An energy chain carries cables to a lift, and its fixed end needs a support on an upright plate inside the machine. Take the point midway between the plate's two M4 screw holes, which are 16 mm apart vertically, as the datum. The chain's end has a flat foot 16 mm wide that stands square to the plate. Its face lies 12 mm to the right of the datum, seen looking at the plate from the side where the foot stands, its centre line 34.5 mm out from the plate, and its two M4 holes are 5 mm above and 10 mm below the datum. Chain and cables pull with less than 10 N, back and forth with every stroke. The yearly need is 300.

Two faces at right angles, each with two M4 threads, are all that this support needs. A solid block gives both without a bend or loose nuts, so I saw it from 20 by 30 mm 6061-T6 bar and face the ends.

The length is 42.5 mm: the chain's foot is centred at 34.5 mm and is 16 mm wide, so the block ends flush with it. The 30 mm side stands upright and takes both pairs of holes, 16 and 15 mm apart.

The 20 mm width leaves room for the side threads. They hold the screws over 10.5 mm and end, with the drill point, about 13.3 mm deep. The plate's screws enter the other end by 8 mm and stay well clear of them.

The load is small: 10 N at 34.5 mm is 0.35 N m, or about 22 N on screws 16 mm apart.

CAD program (build123d, mm):

```python
"""Chain bracket. Stands on the plate at z = 0, with y upward, and holds the energy chain's fixed end on its face at x = 10; the brief's datum is at (-2, 0, 0)."""

from math import dist, radians, tan
from build123d import *

PITCH = {3: 0.5, 4: 0.7, 5: 0.8, 6: 1, 8: 1.25}
TAP_DRILL = {3: 2.5, 4: 3.3, 5: 4.2, 6: 5, 8: 6.8}
DRILL_POINT = 140
SHELL_T = 1.5
FLAT_Y = 115
PLATE_T = 4
PLATE_Y = -FLAT_Y + SHELL_T + PLATE_T
CHAIN_R = 48.5
CHAIN_X, CHAIN_Y, CHAIN_Z = -16.5, -75, (290, 135)  # the middle of its bend, and the pins of its fixed and its moving end
CHAIN_END_L, CHAIN_FOOT, CHAIN_SCREW_Z = 40, 14, (-20, -35)
CHAIN_BRACKET, CHAIN_BRACKET_SCREWS = (20, 30), [(-39, 257), (-39, 273)]


def beneath(points, z):
    return [Pos(x, y, z) * Rot(X=180) for x, y in points]


def radial(r, angle, z, inward=False):
    return Rot(Z=angle) * Pos(r, 0, z) * Rot(Y=-90 if inward else 90)


def panel(w, h, r=0, centre=(0, 0)):
    with BuildSketch() as s:
        with Locations(centre):
            RectangleRounded(w, h, r) if r else Rectangle(w, h)
    return s.sketch


def polygon(*points):
    with BuildSketch() as s:
        Polygon(*points, align=None)
    return s.sketch


def raise_(sketch, z0, z1, mode=Mode.ADD):
    extrude(Pos(Z=z0) * sketch, z1 - z0, dir=(0, 0, 1), mode=mode)


def turned(*profile, mode=Mode.ADD):
    """Revolves the outline (r, z) about Z; a third number chamfers that corner."""
    points = []
    for k, p in enumerate(profile):
        if len(p) == 2:
            points.append(p)
            continue
        for q in (profile[k - 1], profile[(k + 1) % len(profile)]):
            f = p[2] / dist(p[:2], q[:2])
            points.append((p[0] + f * (q[0] - p[0]), p[1] + f * (q[1] - p[1])))
    revolve(Plane.XZ * polygon(*points), Axis.Z, mode=mode)


def holes(places, *steps, point=180):
    """Holes whose wall runs through the steps (diameter, depth), and ends in a point of that angle."""
    d, depth = steps[-1]
    with BuildPart() as tool:
        turned((0, 0), *((d / 2, -z) for d, z in steps), (0, -depth - d / 2 * tan(radians(90 - point / 2))))
    with Locations(*places):
        add(tool.part, mode=Mode.SUBTRACT)


def tapped(places, m, engaged):
    """A blind thread for a screw that goes in so far."""
    full = engaged + 1.5 * PITCH[m]
    holes(places, (m, 0), (m, full), (TAP_DRILL[m], full), (TAP_DRILL[m], full + 1.6 * PITCH[m]), point=DRILL_POINT)


CHAIN_BRACKET_AT = (CHAIN_X - CHAIN_R + CHAIN_FOOT + CHAIN_BRACKET[0] / 2, CHAIN_Z[0] - CHAIN_END_L + CHAIN_BRACKET[1] / 2)

(w, h), (x, z) = CHAIN_BRACKET, CHAIN_BRACKET_AT
with BuildPart() as p:
    raise_(panel(w, h), 0, CHAIN_Y + 8 - PLATE_Y)
    tapped(beneath([(x - a, b - z) for a, b in CHAIN_BRACKET_SCREWS], 0), 4, 8)
    tapped([Pos(Y=CHAIN_Z[0] + down - z) * radial(w / 2, 0, CHAIN_Y - PLATE_Y) for down in CHAIN_SCREW_Z], 4, 10.5)

result = p.part
```
